Please design the hand grip for a clamping screw on a cable raceway. Take the outer face of the two lips it presses on as datum. The lips leave an 11 mm gap and measure 22.6 mm over both. On one side, a ridge up to 7.25 mm high begins 10 mm from the screw's axis. The screw is a bought ST4.8 x 19 tapping screw, whose length varies by 0.8 mm either way. Its hexagon head is 8 mm across flats and 3.8 mm high. It must turn with the grip, and its point must always stand 13.8 mm beyond the lips. Bare fingers tighten it to 1.5 N m. We need 48,000 a year, for indoor use at 5 to 45 C, to UL 94 V-0.

Moulding V-0 ABS over the screw's head locks the two together without another part. The torque bears on the hexagon at about 1,500 / (6 x 3.8 x 2.3 x 1.15) = 25 MPa on average. In the mould the screw stands on its point, so the 13.8 mm holds for every screw and the scatter in length goes to the head.

A 16.5 mm hub overlaps each lip by 2.75 mm and passes the ridge with 1.6 mm to spare. It is 8 mm high, which keeps the 26 mm rim at least 0.75 mm above the ridge. At that diameter, 1.5 N m takes 58 N from each of two opposed fingers. A smooth rim would miss this: at a skin friction of about 0.5, each finger would have to press with 58 / 0.5 = 116 N, and a good pinch of 70 N gives only 0.9 N m. So the rim has sixteen flutes along its full height, 3 mm wide and 1 mm deep, which leave 1.4 mm of its 2.4 mm wall. The skin sinks into them and pushes on one flank of each. A flank rises 0.9 mm over 1.5 mm, or 31 degrees, and with the friction's 27 degrees it holds tan(31 + 27) = 1.6 times its share of the pinch. By width that share is 1.5 / (5.1 - 1.5) = 0.42, and the lands between the flutes take the rest. A 70 N pinch then holds about 70 x (0.42 x 1.6 + 0.58 x 0.5) = 67 N, which gives 1.7 N m. Twelve flutes would fall just short of 1.5 N m.

Solid plastic this thick would sink, so it is cored from both sides: a groove behind the rim, and in the dished face a hexagon recess and six pockets. These are 4 mm deep and leave 2 mm over the head, or 1.2 mm with the longest screw.

The model, in FreeCAD:

```python
"""Knob."""

from math import cos, radians, sin, tan
import FreeCAD as App
import Part
from FreeCAD import Vector

KNOB_D, KNOB_T, KNOB_EDGE, KNOB_DRAFT = 26, 8.5, 0.8, 1
HUB_D, HUB_H = 16.5, 8
KNOB_RIM, KNOB_FACE = 2.4, 3.5
FLUTES, FLUTE_D, FLUTE_DEEP = 16, 3.4, 1  # round flutes, 3 mm wide at the rim's surface
DISH_D, DISH_DEEP = 14.5, 1.5
SOCKET_AF, BOSS_AF, POCKETS_AF, SPOKE = 6, 9, 13, 1.4
POCKETS_DEEP = 4  # their floor covers the screw's head
HEAD_SEAT = 5.2  # the screw's head above the hub's face
THREAD_D = 4.8
SCREW_L = 19
HEX_AF, HEAD_H, HEX_EDGE, POINT_L, POINT_ANGLE = 8, 3.8, 0.5, 4.5, 45

ORIGIN, Z_AXIS = Vector(0, 0, 0), Vector(0, 0, 1)


def polygon_face(points):
    return Part.Face(Part.makePolygon(points + points[:1]))


def turned(profile):
    """Revolve a profile of (radius, z) points around the Z axis."""
    return polygon_face([Vector(r, 0, z) for r, z in profile]).revolve(ORIGIN, Z_AXIS, 360)


def hexagon(across_flats, z):
    r = across_flats / 2 / cos(radians(30))
    return [Vector(r * cos(radians(60 * i)), r * sin(radians(60 * i)), z) for i in range(6)]


def drafted(mouth, floor):
    """Solid with flat sides between two polygons."""
    faces = [polygon_face(mouth), polygon_face(floor[::-1])]
    for i in range(len(mouth)):
        faces.append(polygon_face([mouth[i], mouth[i - 1], floor[i - 1], floor[i]]))
    return Part.Solid(Part.Shell(faces))


def make_screw():
    across_corners = HEX_AF / cos(radians(30))
    flat, corner = HEX_AF / 2 - 0.05, across_corners / 2 + 0.05
    envelope = turned([  # the head's corners are chamfered
        (0, 0), (flat, 0), (corner, HEX_EDGE), (corner, HEAD_H - HEX_EDGE), (flat, HEAD_H), (0, HEAD_H),
    ])
    head = polygon_face(hexagon(HEX_AF, 0)).extrude(Vector(0, 0, HEAD_H)).common(envelope)
    point_r = THREAD_D / 2 - POINT_L * tan(radians(POINT_ANGLE / 2))
    shank = turned([
        (0, 0), (THREAD_D / 2, 0), (THREAD_D / 2, POINT_L - SCREW_L), (point_r, -SCREW_L), (0, -SCREW_L),
    ])
    return head.fuse(shank)


lean, top = tan(radians(KNOB_DRAFT)), HUB_H + KNOB_T
groove, rim = top - KNOB_FACE, KNOB_D / 2 - KNOB_RIM

part = turned([  # hub, groove in the back, rim, dished face
    (0, 0), (HUB_D / 2, 0), (HUB_D / 2 + groove * lean, groove),
    (rim - (groove - HUB_H) * lean, groove), (rim, HUB_H), (KNOB_D / 2, HUB_H),
    (KNOB_D / 2 - KNOB_T * lean, top), (rim, top), (DISH_D / 2, top - DISH_DEEP),
    (0, top - DISH_DEEP),
])
part = part.makeFillet(KNOB_EDGE, [e for e in part.Edges if e.BoundBox.ZMin > top - 0.01])

# flutes for bare fingers, along the whole rim and with its draft
flute = Part.makeCone(
    FLUTE_D / 2 - (HUB_H - KNOB_EDGE) * lean,
    FLUTE_D / 2 + (KNOB_T + KNOB_EDGE) * lean,
    top,
    Vector(KNOB_D / 2 - FLUTE_DEEP + FLUTE_D / 2, 0, KNOB_EDGE),
)
for i in range(FLUTES):
    part = part.cut(flute.rotated(ORIGIN, Z_AXIS, (i + 0.5) * 360 / FLUTES))

dish = top - DISH_DEEP
pockets_floor, inset = dish - POCKETS_DEEP, POCKETS_DEEP * lean
socket = drafted(hexagon(SOCKET_AF, dish), hexagon(SOCKET_AF - 2 * inset, pockets_floor))
part = part.cut(socket)


# one pocket between two spokes, repeated around the socket
def pocket_outline(inset, z):
    inner, outer = BOSS_AF / 2 + inset, POCKETS_AF / 2 - inset
    inner_y, outer_y = [x * tan(radians(30)) - (SPOKE / 2 + inset) / cos(radians(30)) for x in (inner, outer)]
    return [Vector(inner, -inner_y, z), Vector(outer, -outer_y, z), Vector(outer, outer_y, z), Vector(inner, inner_y, z)]


pocket = drafted(pocket_outline(0, dish), pocket_outline(inset, pockets_floor))
for i in range(6):
    part = part.cut(pocket.rotated(ORIGIN, Z_AXIS, 30 + 60 * i))

part = part.cut(make_screw().translated(Vector(0, 0, HEAD_SEAT)))

result = part.removeSplitter()
Part.show(result)
```
